Design the folding blade for a spraying drone's two-bladed propeller that turns anticlockwise, seen from above. Datum: the blade's pivot, upright and 25 mm from the shaft; x runs outward.

The hub has a 10 mm peg, which runs in a bronze bush of 12 mm outside diameter and 7 mm length, fixed in the blade. Washers, 24 mm across, lie on both faces of the root, 7 mm apart. A flat post stands 17.2 mm inboard of the pivot, and the blade must swing 90° each way past it. Keep the tip within 380 mm of the pivot, clear of the next propeller.

Each blade should lift 32 N at 2,500 rpm for 1.15 N m, and 70 N at 3,800 rpm. It works in rain and humid air, and blades are replaced in balanced pairs. Two propellers of this hand a craft make 800 blades a year.

A twisted blade at 800 a year repays a mould, so I choose injection moulding in PA6-GF30, with the bush moulded in. Moist nylon loses stiffness, so the aerofoil is thick: 6.6 mm near the root, 1.9 mm at the tip.

The tip is 356 mm from the pivot. The blade's angle falls from 20° to 9° there, because the outer part moves faster. The chord is widest, 70 mm, at 145 mm out.

I estimate 95 g, centred 173 mm from the shaft. At 3,800 rpm that pulls 2.6 kN. The root is 34 mm wide and 7 mm thick; beside the bush this gives 2,600 / (22 x 7) = 17 MPa. From 20 to 54 mm the root thins and twists into the aerofoil, without a step where it bends.

The root's round end has a 17 mm radius, just clear of the post. The gate sits on a flat there, 1 mm deep and 16 mm from the pivot. The stub's corners swing widest, so the gate is at most 6 mm wide and its stub is trimmed to 0.8 mm or less: √(16.8² + 3²) = 17.1 mm, which clears the post. Lift and fatigue life need a spin test.

The part in build123d (millimetres):

```python
"""CCW blade."""

import math
from build123d import *

PROP_R = 381
BLADE_PIVOT = 25
ROOT_W, ROOT_T, ROOT_L, ROOT_DRAFT = 34, 7, 21, 1  # a blade pulls 2.6 kN at 3,800 rpm: 17 MPa beside its bush
GATE_FLAT = 1  # a flat on the root's round end sinks the gate's vestige, so that it passes the hub's post
BUSH = (12, 10, ROOT_T)
BLADE_ROWS = [  # from the pivot: station, chord, thickness, angle, camber in percent. Thick and flat enough to twist less than a degree in moist nylon
    (18, 29, 6, 0, 0), (36, 38, 6.6, 7, 1), (54, 47, 6.6, 15, 2), (75, 59, 6.6, 20, 3), (105, 68, 6.5, 20, 3), (145, 70, 6, 18, 3),
    (195, 64, 5.2, 15, 3), (245, 55, 4.3, 13, 3), (295, 45, 3.3, 11, 3), (331, 34, 2.5, 10, 3), (PROP_R - BLADE_PIVOT, 20, 1.9, 9, 3)]
BLADE_EDGE = 0.8
RAMP_START, RAMP_ROW, RAMP_T = ROOT_L - 1, BLADE_ROWS[2], 1.5  # the root runs out into the aerofoil without a step


def blade_points(row, hand):
    """Upper and lower side of a section, from the leading to the trailing edge, as (y, z). Hand 1 turns anticlockwise."""
    _, chord, thick, angle, camber = row
    sides = []
    for side in (1, -1):
        points = []
        for t in (0, 0.04, 0.12, 0.3, 0.55, 0.8, 1):
            half = BLADE_EDGE / 2 + (thick - BLADE_EDGE) / 2 * 3.39 * t ** 0.6 * (1 - t) ** 1.4
            y = (0.45 - t) * chord
            points.append((hand * y * math.cos(math.radians(angle)), y * math.sin(math.radians(angle)) + chord * camber / 25 * (t * (1 - t) - 0.2) + side * half))
        sides.append(points)
    return sides


def root_face():
    with BuildSketch() as sketch:
        Circle(ROOT_W / 2)
        Rectangle(ROOT_L, ROOT_W, align=(Align.MIN, Align.CENTER))
        with Locations((GATE_FLAT - ROOT_W / 2, 0)):
            Rectangle(2 * GATE_FLAT, ROOT_W, align=(Align.MAX, Align.CENTER), mode=Mode.SUBTRACT)
    return sketch.sketch


def blade_root(hand):
    """The flat root, and a ramp that thins and twists until it lies inside the aerofoil. The ramp's end is sheared, so that its sides keep their draft."""
    station, _, _, angle, _ = RAMP_ROW
    corner, slope = ROOT_W / 2 - RAMP_T / 2 * math.tan(math.radians(ROOT_DRAFT)), hand * math.tan(math.radians(angle))
    side = [(corner, -RAMP_T / 2), (ROOT_W / 2, 0), (corner, RAMP_T / 2)]
    with BuildPart() as part:
        extrude(root_face(), ROOT_T / 2, both=True, taper=ROOT_DRAFT)
        split(bisect_by=Plane.YZ.offset(RAMP_START), keep=Keep.BOTTOM)
        with BuildSketch(Plane.YZ.offset(station)) as end:
            Polygon(*[(way * y, way * (z + y * slope)) for way in (1, -1) for y, z in side], align=None)
        loft([part.faces().sort_by(Axis.X)[-1], end.sketch.face()])
    return part.part


hand = 1

with BuildPart() as part:
    for row in BLADE_ROWS:
        upper, lower = blade_points(row, hand)
        with BuildSketch(Plane.YZ.offset(row[0])):
            with BuildLine():
                Spline(*upper)
                Line(upper[-1], lower[-1])
                Spline(*lower[::-1])
                Line(lower[0], upper[0])
            make_face()
    loft()
    add(blade_root(hand))
    Hole(BUSH[0] / 2)

result = part.part
```
